This body tube joins a servo motor's front flange to its rear shield and holds the stator. Datum: rear face z = 0, motor axis, y up.
- End pieces stand 46.8 mm apart. Spigots, 2.7 long: 36.5 mm rear, its O-ring at z 0.7 to 2; 35 mm front.
- Stator: 36.05 mm, z 9.35 to 39.8, from the rear; 1 N m, 34 W. A 1.5 mm pin clocks it from the top at z 11.8.
- M2.5 screws enter both ends up to 4.8 mm deep at (16.5, 16.5) and (-16.5, -16.5).
- M4 heads on 7.6 mm washers pass the full length at (-16.26, 16.26) and (16.26, -16.26).
- Four M2 tips reach 0.5 mm into the rear at (17.2, 10.2) and its quarter turns.
- On top: socket foot 12.3 x 3.5 across the axis at z 4.05; M2 screws at z 12, x -7.2 and 13.2; M2 earth screw at z 4.3, x 10.
- Motor pitch 45 mm; 50,000 a year.

The section is constant apart from bores and holes, so I extrude it in 6063-T6, saw it about 1 mm long and face both ends square to 46.8 mm, as they set the tilt of the end pieces. The die gives a 40 mm square with two scooped corners of 3.9 mm radius for the M4 heads. The other two corners stay full and take the M2.5 threads.

The bore steps down from the rear, 36.5, 36 and 35 mm, so one chucking cuts all three seats in line. The last step is the stator's stop at z = 39.8. The stator is 0.05 mm larger than its bore: the heated housing slips over it, then grips it and takes its heat.

The wall is 2 mm at the flats and 1.0 mm at the scoops, 0.8 mm beside the rear seat. The lead slot starts at z = 2.25, just past the O-ring. At x = -7.2 the top wall is only 3.5 mm thick, so that M2 thread runs through; at x = 13.2 it can be blind. Anodising leaves bores, threads and the earth seat bare.

CAD program (FreeCAD, mm):

```python
"""Housing."""

import math
import FreeCAD as App
import Part
from FreeCAD import Vector

FRAME = 40
HALF = FRAME / 2
FLANGE_T = 6.5
HOUSING_L = 46.8
HOUSING_X = -FLANGE_T - HOUSING_L  # the housing's rear face
CORNER_R = 3
SCOOP_MOUTH, SCOOP_ROOT, SCOOP_R, SCOOP_EDGE_R = 12, 12.6, 3.9, 1.5  # 3.9 round each mounting hole, for an M4 socket head on its 7.6 spring washer
BODY_SCREW_AT = 16.5
BODY_SCREWS = [(BODY_SCREW_AT, BODY_SCREW_AT), (-BODY_SCREW_AT, -BODY_SCREW_AT)]
LEAD_IN = 0.3
M2, M2_5 = 2, 2.5
PITCH = {M2: 0.4, M2_5: 0.45}
MOUTH, SHORT_RUN_OUT = 0.2, 1.6  # a tapped hole's chamfer; pitches of run-out in a thin wall
FRONT_SEAT_D, REAR_SEAT_D = 35, 36.5
SHEET_T = 0.35
SHEETS = 87
STACK_L = SHEET_T * SHEETS
STACK_FRONT_X = -13.5
STACK_X = STACK_FRONT_X - STACK_L
STATOR_D = 36
STATOR_PIN_D = 1.5
STATOR_PIN_X = -41.5
OUTER_WALL_H = 3.3
WINDING_BOARD_T = 1.6
WINDING_BOARD_X = STACK_X - OUTER_WALL_H - WINDING_BOARD_T
PHASE_PIN_D = 0.8
BODY_THREAD_L = 6
REAR_SEAT_L = 8.4  # runs on past the winding board
TIP_RELIEF_D, TIP_RELIEF_L = 2.2, 1.2  # for the tips of the cover screws
LEAD_SLOT_X, LEAD_SLOT_L, LEAD_SLOT_W = WINDING_BOARD_X - PHASE_PIN_D / 2, 12.4, 3.6
EARTH_X = -49
EARTH_Y = 10
COVER_SCREW_FAR, COVER_SCREW_NEAR = 17.2, 10.2
COVER_SCREWS = [(COVER_SCREW_FAR, COVER_SCREW_NEAR), (-COVER_SCREW_NEAR, COVER_SCREW_FAR), (-COVER_SCREW_FAR, -COVER_SCREW_NEAR), (COVER_SCREW_NEAR, -COVER_SCREW_FAR)]
CAP_X, CAP_Y = -41.3, 3
CAP_SCREW_Y = 10.2
CAP_THREAD_L = 4


def polar(radius, angle):
    return radius * math.cos(math.radians(angle)), radius * math.sin(math.radians(angle))


def turned_by(point, angle):
    """A corner (x, y, ...) turned about the origin."""
    c, s = polar(1, angle)
    return (point[0] * c - point[1] * s, point[0] * s + point[1] * c, *point[2:])


def slope(angle):
    return math.tan(math.radians(angle))


def outline(corners):
    """A polygon of corners (x, y, radius)."""
    points = [Vector(x, y, 0) for x, y, radius in corners]
    arcs = []
    for i, (x, y, radius) in enumerate(corners):
        corner = points[i]
        before = (points[i - 1] - corner).normalize()
        after = (points[(i + 1) % len(points)] - corner).normalize()
        half_angle = before.getAngle(after) / 2
        reach = radius / math.tan(half_angle)
        middle = corner + (before + after).normalize() * (radius / math.sin(half_angle) - radius)
        arcs.append((corner + before * reach, middle, corner + after * reach))
    edges = []
    for i, arc in enumerate(arcs):
        edges.append(Part.Arc(*arc).toShape())
        edges.append(Part.LineSegment(arc[2], arcs[(i + 1) % len(arcs)][0]).toShape())
    return Part.Face(Part.Wire(edges))


def half_section(profile):
    """A profile of (radius, z), ready to revolve about z."""
    points = [Vector(r, 0, z) for r, z in profile]
    return Part.Face(Part.makePolygon(points + points[:1]))


def closed(profile):
    """An open profile of (radius, z), led back along the axis."""
    return [(0, profile[0][1]), *profile, (0, profile[-1][1])]


def drilled_depth(d, length, run_out=3):
    """To the drill's point, under a thread of that length and its run-out in pitches."""
    return length + run_out * PITCH[d] + (d - PITCH[d]) / 2 * slope(31)


def tapped_hole(d, length, run_out=3):
    """A blind tapped hole from z = 0 down, with a chamfered mouth."""
    core, end = (d - PITCH[d]) / 2, length + run_out * PITCH[d]
    section = half_section([(0, 0), (d / 2 + MOUTH, 0), (d / 2, -MOUTH), (d / 2, -length), (core, -length), (core, -end), (0, -drilled_depth(d, length, run_out))])
    return section.revolve(Vector(0, 0, 0), Vector(0, 0, 1), 360)


HOUSING_HALF = [(HALF, HALF, CORNER_R), (-SCOOP_MOUTH, HALF, SCOOP_EDGE_R), (-SCOOP_ROOT, SCOOP_ROOT, SCOOP_R), (-HALF, SCOOP_MOUTH, SCOOP_EDGE_R)]
HOUSING_OUTLINE = [turned_by(c, a) for a in (0, 180) for c in HOUSING_HALF]
STATOR_STOP = STACK_FRONT_X - HOUSING_X
HOUSING_BORE = [(REAR_SEAT_D / 2 + LEAD_IN, 0), (REAR_SEAT_D / 2, 2 * LEAD_IN), (REAR_SEAT_D / 2, REAR_SEAT_L), (STATOR_D / 2, REAR_SEAT_L + 1),
                (STATOR_D / 2, STATOR_STOP), (FRONT_SEAT_D / 2, STATOR_STOP), (FRONT_SEAT_D / 2, HOUSING_L - 2 * LEAD_IN), (FRONT_SEAT_D / 2 + LEAD_IN, HOUSING_L)]
HOUSING_TOP = App.Placement(Vector(0, HALF, -HOUSING_X), App.Rotation(Vector(0, 0, 1), Vector(1, 0, 0), Vector(0, 1, 0)))  # its x, like every name in _X, counts along the motor from the flange's mounting face (z = 53.3); its y is the part's x
THROUGH_TAPS = [(CAP_X, CAP_Y - CAP_SCREW_Y), (EARTH_X, EARTH_Y)]
BLIND_TAP = (CAP_X, CAP_Y + CAP_SCREW_Y)
TOP_WALL = 7  # cuts surely into the bore: the top wall is at most 5.4 thick at a through hole


def lead_slot():
    """The slot for the leads, from z = 0 down, long in y."""
    r, y = LEAD_SLOT_W / 2, (LEAD_SLOT_L - LEAD_SLOT_W) / 2
    left, right = LEAD_SLOT_X - r, LEAD_SLOT_X + r
    wire = Part.Wire([
        Part.LineSegment(Vector(right, -y, 0), Vector(right, y, 0)).toShape(),
        Part.Arc(Vector(right, y, 0), Vector(LEAD_SLOT_X, y + r, 0), Vector(left, y, 0)).toShape(),
        Part.LineSegment(Vector(left, y, 0), Vector(left, -y, 0)).toShape(),
        Part.Arc(Vector(left, -y, 0), Vector(LEAD_SLOT_X, -y - r, 0), Vector(right, -y, 0)).toShape(),
    ])
    return Part.Face(wire).extrude(Vector(0, 0, -TOP_WALL))


body_thread, cap_thread = tapped_hole(M2_5, BODY_THREAD_L), tapped_hole(M2, CAP_THREAD_L, SHORT_RUN_OUT)

housing = outline(HOUSING_OUTLINE).extrude(Vector(0, 0, HOUSING_L))
housing = housing.cut(half_section(closed(HOUSING_BORE)).revolve(Vector(0, 0, 0), Vector(0, 0, 1), 360))

top_cuts = [lead_slot()]
for x, y in THROUGH_TAPS:
    top_cuts.append(Part.makeCylinder(M2 / 2, TOP_WALL, Vector(x, y, -TOP_WALL)))
top_cuts.append(Part.makeCylinder(STATOR_PIN_D / 2, TOP_WALL, Vector(STATOR_PIN_X, 0, -TOP_WALL)))
top_cuts.append(cap_thread.translated(Vector(*BLIND_TAP, 0)))
for tool in top_cuts:
    housing = housing.cut(tool.transformed(HOUSING_TOP.toMatrix()))

rear_thread = body_thread.rotated(Vector(0, 0, 0), Vector(1, 0, 0), 180)
for x, y in BODY_SCREWS:
    housing = housing.cut(body_thread.translated(Vector(x, y, HOUSING_L)))
    housing = housing.cut(rear_thread.translated(Vector(x, y, 0)))

for x, y in COVER_SCREWS:
    housing = housing.cut(Part.makeCylinder(TIP_RELIEF_D / 2, TIP_RELIEF_L, Vector(x, y, 0)))

result = housing
Part.show(result)
```
